The copper jaws that grip the blades of a plug-in electricity meter relax as they warm under 200 A, so each needs a spring that keeps pressing its two side walls inward with about 100 N apiece. Taking the jaw's centre at the level of its catch holes as datum, the jaw is 20 mm wide over its walls, reaches 10 mm up and down and 11 mm forward, and has a 4 mm catch hole through the middle of each 2 mm wall. The blade, 19 mm high and 2.4 mm thick, is pushed in from the front by hand, centred on the jaw, and spreads it 0.2 mm a side; the spring must also guide the blade's outer edge, keep clear of the meter's base 22.5 mm forward, and last in an outdoor box, with four per socket and 80,000 a year.

Copper cannot be trusted to keep its grip when warm, so hardened steel supplies the force. The spring is a U of 1.2 mm C45 strip, 14 mm wide, that slips over the jaw from its end.

It is blanked and folded soft, at a 1.8 mm radius, then hardened to 46 HRC and zinc plated mechanically, by tumbling with zinc powder: an electrolytic bath would charge steel this hard with hydrogen, and an arm under lasting load could crack. The arms stand 20 mm apart when fitted, but are formed closer, as drawn, so they press before a blade arrives. Counting the bending of arm, corner and half the back, 100 N moves an arm's end 0.84 mm. The blade gives 0.2 of that, so the ends are formed 0.64 mm a side closer, 18.7 mm apart; formed 20 mm apart, the spring would press with only 24 N a side. With 100 N at an arm's end, the back sees 100 x 15.4 / (14 x 1.2² / 6) = 460 MPa, well under the yield of steel this hard.

A dimple 0.4 mm high on each arm snaps into the jaw's catch hole and keeps the spring on. To pass the dimples over the jaw, a tool spreads the arms' ends about 1.2 mm a side, which takes the back to some 650 MPa, still under yield.

An 8 mm wide tab runs forward from the back and leans out 30 degrees to lead the blade in. Its straight part stands 11.8 mm from the jaw's centre, 2.3 beyond the blade's edge, and its tip ends about 8 mm short of the meter's base.

The model, in CadQuery:

```python
"""Jaw spring, as formed. Its back lies on z = 0; the blade guide points to +y."""

import math
import cadquery as cq

JAW_T = 2
JAW_R = 2.5
JAW_L = 20
JAW_GAP = 2
JAW_W = JAW_GAP + 4 * (JAW_T + JAW_R)
SPRING_T = 1.2
SPRING_R = 1.8
SPRING_W = 14
SPRING_ARM = 13
SPRING_IN = 0.64  # each arm's end is formed so far in, to press with 100 N on a blade
CATCH_D = 3
CATCH_H = 0.4
CATCH_IN = JAW_L / 2
GUIDE_W = 8
GUIDE_L = 5
GUIDE_R = 3
GUIDE_ANGLE = 30

height = SPRING_T + SPRING_R + SPRING_ARM
corner_x = JAW_W / 2 - SPRING_R
corner_z = SPRING_T + SPRING_R
lean = math.atan(SPRING_IN / SPRING_ARM)


def prism(r):
    """Block with sides that lean in, its lower edges rounded by r about the corners' centres."""
    low = corner_x + r / math.cos(lean) + r * math.tan(lean)
    high = corner_x + r / math.cos(lean) - SPRING_IN
    return (
        cq.Workplane("XZ", origin=(0, SPRING_W / 2, 0))
        .polyline([(-low, corner_z - r), (low, corner_z - r), (high, height), (-high, height)])
        .close()
        .extrude(SPRING_W)
        .edges("|Y and <Z")
        .fillet(r)
    )


spring = prism(SPRING_R + SPRING_T).cut(prism(SPRING_R))

flat = SPRING_W / 2 + SPRING_T
bend = math.radians(GUIDE_ANGLE)
outer_r = GUIDE_R + SPRING_T
guide = (
    cq.Workplane("YZ")
    .lineTo(0, SPRING_T)
    .lineTo(flat, SPRING_T)
    .tangentArcPoint(
        (flat + outer_r * math.sin(bend), outer_r * math.cos(bend) - GUIDE_R),
        relative=False,
    )
    .polarLine(GUIDE_L, -GUIDE_ANGLE)
    .polarLine(SPRING_T, -GUIDE_ANGLE - 90)
    .polarLine(GUIDE_L, 180 - GUIDE_ANGLE)
    .tangentArcPoint((flat, 0), relative=False)
    .close()
    .extrude(GUIDE_W / 2, both=True)
)
spring = spring.union(guide)


def catch(x, side):
    """Cone that points inwards from x on the given side, and leans with the arm."""
    return cq.Workplane(
        obj=cq.Solid.makeCone(
            CATCH_D / 2 + CATCH_H,
            CATCH_D / 2,
            CATCH_H,
            pnt=cq.Vector(side * x, 0, SPRING_T + SPRING_R + CATCH_IN),
            dir=cq.Vector(-side, 0, 0),
        )
    ).rotate(
        (side * corner_x, 0, corner_z),
        (side * corner_x, 1, corner_z),
        -side * math.degrees(lean),
    )


for side in (1, -1):
    spring = spring.union(catch(JAW_W / 2, side)).cut(catch(JAW_W / 2 + SPRING_T, side))

result = spring
```
